We need the floor of a mower's 6 litre fuel tank. The machine works across banks of 30 degrees, leaning either way, and the engine must not run dry there while more than a quarter litre of fuel is left. The tank's top and sides are one folded piece of 2 mm steel; its side walls stand 280 mm apart inside and close the tank down to 70 mm below the top. Flat end walls close the tank, 200 mm apart. The floor has to add at least 2 litres below the side walls, go no deeper than 160 mm below the top, and feed a 20 mm round tap boss welded under its lowest point, midway between the end walls. All seams are welded fuel-tight.

A flat floor would leave fuel in the lower corner on a bank. I fold the floor into a V whose sides fall at 32 degrees, so at a 30 degree lean the lower side still slopes 2 degrees toward the middle.

It is one piece of 2 mm S235, laser-cut and folded four times, 200 mm long. The bottom is a flat about 30 mm wide, enough for the 20 mm tap boss and its weld, with an 8 mm hole in the centre. It lies 147.5 mm below the tank's top, inside the 160 mm allowed, and the V holds a little over 2 litres.

At each side a 16 mm lip stands up inside the tank's side wall. The overlap takes up small errors from folding and gives a lap seam, easier to weld tight on thin sheet than two edges.

Along its length the floor is level, which keeps it to straight folds. At the full 30 degrees about 0.1 litre stays beside the outlet, because the bottom is flat and the lower side slopes so little; that is within the quarter litre allowed.

CAD program (build123d, mm):

```python
"""Tank trough. The V floor; its lips lap the inside of the tank's side walls.

x = 0 is the tank's middle and z = 0 its top face; y is counted from the mower's origin, so the end walls stand at y = 186 and 386.
"""

from math import radians, tan
from build123d import *

SHEET = 2
TANK_X = 132
TANK_HALF = 142
TANK_FRONT = 186
TANK_REAR = 386
TANK_SIDE, TANK_LAP, TANK_FALL, SUMP_HALF = 70, 16, 32, 16
TANK_DEEP = TANK_SIDE + (TANK_HALF - SHEET - SUMP_HALF) * tan(radians(TANK_FALL))
OUTLET = (TANK_X, (TANK_FRONT + TANK_REAR) / 2)


def folded(points, t, r=None):
    """Section of a folded strip of thickness t that lies to the left of points; r is the inside radius of its bends."""
    r, points = r or t, [Vector(p) for p in points]
    ways = [(b - a).normalized() for a, b in zip(points, points[1:])]
    lefts = [Vector(-w.Y, w.X) for w in (ways[0], *ways, ways[-1])]
    backs = [p + (a + b) * t / (1 + a.dot(b)) for p, a, b in zip(points, lefts, lefts[1:])]
    with BuildSketch() as strip:
        Polygon(*points, *backs[::-1], align=None)
        for k in range(1, len(points) - 1):
            inner, outer = (backs[k], points[k]) if ways[k - 1].cross(ways[k]).Z > 0 else (points[k], backs[k])
            fillet(strip.vertices().sort_by_distance(outer)[0], r + t)
            fillet(strip.vertices().sort_by_distance(inner)[0], r)
    return strip.sketch


TANK_FLOOR = [(SHEET - TANK_HALF, -TANK_SIDE), (-SUMP_HALF, -TANK_DEEP), (SUMP_HALF, -TANK_DEEP), (TANK_HALF - SHEET, -TANK_SIDE)]

section = [(SHEET - TANK_HALF, TANK_LAP - TANK_SIDE), *TANK_FLOOR, (TANK_HALF - SHEET, TANK_LAP - TANK_SIDE)]
with BuildPart() as trough:
    extrude(Plane.XZ.offset(-TANK_REAR) * folded(section, SHEET), amount=TANK_REAR - TANK_FRONT, dir=(0, -1, 0))
    with Locations((0, OUTLET[1], -TANK_DEEP + SHEET)):
        Hole(8 / 2, SHEET)

result = trough.part
```
